A disinfection robot has a roll bar that ties its two sprung wheels together. This part carries the bar on two steel posts.

- The bar is 10 mm round steel, bent at both ends before it is fitted.
- Its axis runs level, 11 mm in front of each post's flat flange. The flange is 3 mm steel, flat for 18 mm along the bar.
- Each flange has two M4 threads, 12 mm above and 12 mm below the bar's axis, in the middle of the flat.
- The bar turns 11 degrees each way, often and slowly, and must not rattle or need grease.
- Worst load at each post: 560 N, straight up or down.
- Indoors, with dust.
- 300 robots a year.

The bar's bends will not pass through a closed bore, so the bearing has to open. I split it through the axis into two equal halves, and one shape serves front and rear. Each half is 11 mm thick, which sets the bar at its distance from the flange.

Acetal runs dry on steel. Over 16 mm of width, 560 N on a 10 mm bar is 3.5 MPa, which is light for it. The width also stays within the 18 mm flat. The bore is 10.1 mm: free to turn, with little to rattle.

Two 4.5 mm holes, 24 mm apart, take long M4 screws through both halves. Since the load acts along the split, towards the screws, I keep 4.7 mm of material between bore and hole, and as much outside, which makes the piece 38 mm long.

The profile is milled from bar, the piece faced to length, and the holes drilled in a jig.

The part in CadQuery (millimetres):

```python
"""Bar saddle. Half a bearing for the roll bar, which lies along z."""

import cadquery as cq

CLEAR = {3: 3.4, 4: 4.5, 5: 5.5, 6: 6.6}  # clearance holes
SIDES = (1, -1)
UPRIGHT_Y = 118
UPRIGHT_W = 66
BAR_D = 10
BAR_Y = 74
BAR_PLAY = 0.1
SADDLE_L = 38
SADDLE_W = 16
SADDLE_T = UPRIGHT_Y - UPRIGHT_W / 2 - BAR_Y
SADDLE_PITCH = 24

saddle = (
    cq.Workplane("XY")
    .center(0, -SADDLE_T / 2)
    .rect(SADDLE_L, SADDLE_T)
    .extrude(SADDLE_W)
    .cut(cq.Workplane("XY").circle((BAR_D + BAR_PLAY) / 2).extrude(SADDLE_W))
    .faces("<Y")
    .workplane(origin=(0, 0, SADDLE_W / 2))
    .pushPoints([(side * SADDLE_PITCH / 2, 0) for side in SIDES])
    .hole(CLEAR[4])
)

result = saddle
```
